- Lid over the avionics opening in a drone's top plate, and seat for a satellite receiver.
- Datum: body centre on the plate's upper face; y rearward, z up, mm.
- Opening: x ±32.5, y 32 to 300.
- M4 threads under the plate at (±25, 20) and (±18, 312); the plate is 3 thick.
- Seal: closed-cell foam 3.5 wide and 3 thick round the opening, to be squeezed by a third.
- Leads below rise to z = 16 along the centre line, from y = 79 to 265.
- Receiver: a level disc 60 across, 35 g, centred at (0, 265); its 4 mm lead goes down through the middle. Double-sided foam tape holds it.
- Another cover ends at y = 2. Behind, a plate 6 high begins at y = 332.
- The lid comes off for service and must not go back on turned round.
- Rain and propeller wash. Thirty yearly.

A long hollow roof with a raised seat on it suits nylon powder printing, and thirty a year would never pay for a mould.

The lid is a gable 31 mm high with 2 mm walls, 1.7 mm at the rear slope, so water runs off and the leads have room beneath the ridge. Its foot tapers from 96 mm wide in front to 78 mm behind. The front wall is upright and stands 1 mm from the next cover.

Round the opening the foot is a solid flange 4 mm high. A recess 2 mm deep takes the 3 mm foam, so the lid's foot stops the squeeze at a third however hard the screws are turned.

Screws at the ends alone, 292 mm apart, would miss that third along the sides. Even soft foam, at about 0.03 N/mm², pushes up with 0.1 N on each millimetre of side. The thin roof would give way by about 0.5 mm midway, which leaves the foam squeezed by only a sixth. So the foot has two lugs on each side, 3 mm thick, for M4 screws at (±50, 110) and (±50, 210). Along a side the screws are then at most 102 mm apart. Over that length the foot's edge, taken as a strip of about 120 mm⁴ held at both ends, in nylon of 1700 N/mm², lifts by 0.1 × 102⁴ / (384 × 1700 × 120) = 0.14 mm. That leaves a squeeze of 0.29, and the foam's own thickness varies by more than what is lost. On a lid turned round, these four would line up only with its foot at y = -10, where the next cover stands in the way.

The plate's designer is asked for four 4.5 mm holes at the lugs, with M4 threads 6 mm deep under them. They lie outside the foam, so thread lock on the screws keeps the rain out.

The end screws seat on 3 mm of nylon at the bottom of 8.5 mm wells. Their two pitches, 50 and 36 mm, let the lid fit one way only.

For the receiver a six-sided pedestal rises out of the roof to a level top at 32 mm, with a 9 mm hole for the lead. The receiver's foam tape must run unbroken round that hole, or rain gets in to the avionics.

CAD program (FreeCAD, mm):

```python
"""Rear spine."""

import math
import FreeCAD as App
import Part
from FreeCAD import Vector

CLEAR = {3: 3.4, 4: 4.5, 5: 5.5, 6: 6.6, 8: 8.5}
TOP_WINDOW = [(32.5, 32, 4), (32.5, 300, 4)]  # under the rear spine, for the avionics
GASKET_W = 3.5
GASKET_SEAT = 2
LID_FLANGE = 4
NUT_PITCH = 50
KEY_PITCH = 36
TOP_NUTS = (20, 312)
SPINE_WALL, SPINE_SKIRT = 2, 1.5
REAR_SPINE = ([(48, 3), (39, 330)], [(3, 3), (3, 300)], 31)
DOME_Y = 265
DOME_SEAT = 32
PEDESTAL_R = (27, 22)
COVER_SCREWS = [(k * pitch / 2, y) for y, pitch in zip(TOP_NUTS, (NUT_PITCH, KEY_PITCH)) for k in (-1, 1)]  # two pitches, so the lid fits one way only
COVER_SEAT = 3
SIDE_SCREWS = [(side * 50, y) for side in (-1, 1) for y in (110, 210)]  # they hold the lid's long sides down on the foam
SIDE_LUG = [(38, -6, 0), (56, -6, 5), (56, 6, 5), (38, 6, 0)]  # on the right, with y from its screw
LEAD_HOLE = 9


def whole(half):
    """A right half of an outline, with its mirror image."""
    return half + [(-p[0], *p[1:]) for p in half[::-1] if p[0]]


def polygon(points):
    """A closed wire through the points."""
    return Part.makePolygon(points + points[:1])


def prism(corners, height):
    """A plate on z = 0 with corners (x, y) or (x, y, radius)."""
    solid = Part.Face(polygon([Vector(c[0], c[1], 0) for c in corners])).extrude(Vector(0, 0, height))
    rounded = [c for c in corners if len(c) > 2 and c[2]]
    if rounded:
        spots = [Vector(c[0], c[1], height / 2) for c in rounded]
        edges = [e for e in solid.Edges if any((e.CenterOfMass - p).Length < 1e-3 for p in spots)]
        solid = solid.makeFillet(rounded[0][2], edges)
    return solid


def holes(spots, diameter, height, z=0):
    """Cylinders to cut at each of the spots."""
    return [Part.makeCylinder(diameter / 2, height, Vector(x, y, z)) for x, y in spots]


def gable(foot, ridge, height):
    """The sloping body between the top of the skirt and the ridge."""
    low = [Vector(x, y, SPINE_SKIRT) for x, y in foot]
    high = [Vector(x, y, height) for x, y in ridge]
    faces = [Part.Face(polygon(points)) for points in (low, high, [low[3], low[0], high[0], high[3]])]
    for k in range(3):
        faces.append(Part.makeRuledSurface(
            Part.LineSegment(low[k], low[k + 1]).toShape(),
            Part.LineSegment(high[k], high[k + 1]).toShape()))
    return Part.Solid(Part.Shell(faces))


def hexagon(radius, z):
    """A section of the pedestal, with a corner on +y."""
    angles = [math.radians(30 + 60 * k) for k in range(6)]
    return polygon([Vector(radius * math.cos(a), DOME_Y + radius * math.sin(a), z) for a in angles])


def spine(foot, ridge, height):
    """A gabled cover with a six-sided pedestal for a satellite receiver. It is the avionics' lid."""
    foot, ridge = whole(foot), whole(ridge)
    slant = SPINE_WALL * math.hypot(1, 45 / height)
    solid = gable(foot, ridge, height)
    pedestal = Part.makeLoft([hexagon(PEDESTAL_R[0], 8), hexagon(PEDESTAL_R[1], DOME_SEAT)], True, True)
    cover = solid.fuse([prism(foot, SPINE_SKIRT), pedestal]).removeSplitter()

    # the hollow leaves the front wall, the screw bosses and the flange
    front = Part.makeBox(100, 2 * SPINE_WALL, 100, Vector(-50, foot[0][1] - SPINE_WALL, -50))
    flange = prism(foot, LID_FLANGE).cut(prism(whole(TOP_WINDOW), LID_FLANGE))
    hollow = solid.translated(Vector(0, 0, -slant * height / 45))
    hollow = hollow.cut(front)
    for boss in holes(COVER_SCREWS, 12.5, height):
        hollow = hollow.cut(boss)
    hollow = hollow.cut(flange)
    cover = cover.cut(hollow)

    lugs = []
    for x, y in SIDE_SCREWS:
        side = math.copysign(1, x)
        lugs.append(prism([(side * u, y + side * v, r) for u, v, r in SIDE_LUG], COVER_SEAT))
    cover = cover.fuse(lugs).removeSplitter()

    room = GASKET_W + 0.7
    (x, y0, r0), (_, y1, r1) = TOP_WINDOW
    gasket = whole([(x + room, y0 - room, r0 + room), (x + room, y1 + room, r1 + room)])
    cover = cover.cut(prism(gasket, GASKET_SEAT))
    for tool in (holes(COVER_SCREWS + SIDE_SCREWS, CLEAR[4], COVER_SEAT)
                 + holes(COVER_SCREWS, 8.5, height, COVER_SEAT)
                 + holes([(0, DOME_Y)], LEAD_HOLE, DOME_SEAT)):
        cover = cover.cut(tool)
    return cover.removeSplitter()


result = spine(*REAR_SPINE)
Part.show(result)
```
